A pair of straight mitre gears in a robot's wrist, module 4.5 with 16 teeth each, has to be set for backlash when the wrist is built. One gear runs in a flanged bearing carrier. Moving the carrier along its axis does the setting, and this part decides how far.

The carrier has an 84 mm barrel and a 120 mm flange, held by four M5 screws on a 102 mm circle. The flange sinks into a 120 mm recess in the wrist casting. The part goes between flange and recess floor.

Machining errors call for 0.3 to 0.8 mm, with 0.5 mm as the nominal. It must not creep or rust in grease, since any change in thickness changes the mesh. The fitter picks the right one at the bench, and one stays in each robot.

A full ring supports the flange evenly, where loose washers under the screws would let it bow. It is 119 mm outside, so it drops into the recess with 0.5 mm to spare all round. The 84.4 mm bore passes over the barrel, and four 5.5 mm holes let the screws through.

Thickness is the working size. Moving a mitre gear by 0.1 mm changes the backlash by 2 × 0.1 × tan 20° × sin 45° = 0.05 mm. The nominal ring is 0.5 mm, and the same outline is cut from other stock between 0.3 and 0.8 mm.

Rolled shim stock already has an even thickness, so the laser cuts only the outline and no face is machined. Stainless steel 304 needs no plating, which would add to the thickness.

The part in build123d (millimetres):

```python
"""Quill shim."""

import math
from build123d import *

CLEARANCE = {3: 3.4, 4: 4.5, 5: 5.5, 6: 6.6, 8: 9, 10: 11, 12: 13.5, 16: 17.5}
SHIM_T = 0.5
UP = (0, 0, 1)
QUILL_D = 84
QUILL_FLANGE_D = 120


def polar(r, angle):
    return r * math.cos(math.radians(angle)), r * math.sin(math.radians(angle))


def ring(count, circle, start=None):
    start = 180 / count if start is None else start
    return [polar(circle / 2, start + 360 * k / count) for k in range(count)]


QUILL_SPOTS = ring(4, QUILL_FLANGE_D - 18)


def cut_holes(spots, d):
    with Locations(*spots):
        Circle(d / 2, mode=Mode.SUBTRACT)


def shim_outline(bore, outside, spots):
    with BuildSketch() as sketch:
        Circle(outside / 2)
        cut_holes([(0, 0)], bore + 0.4)
        cut_holes(spots, CLEARANCE[5])
    return sketch.sketch


QUILL_SHIM = (QUILL_D, QUILL_FLANGE_D - 1, QUILL_SPOTS)

with BuildPart() as part:
    extrude(shim_outline(*QUILL_SHIM), SHIM_T, dir=UP)

result = part.part
```
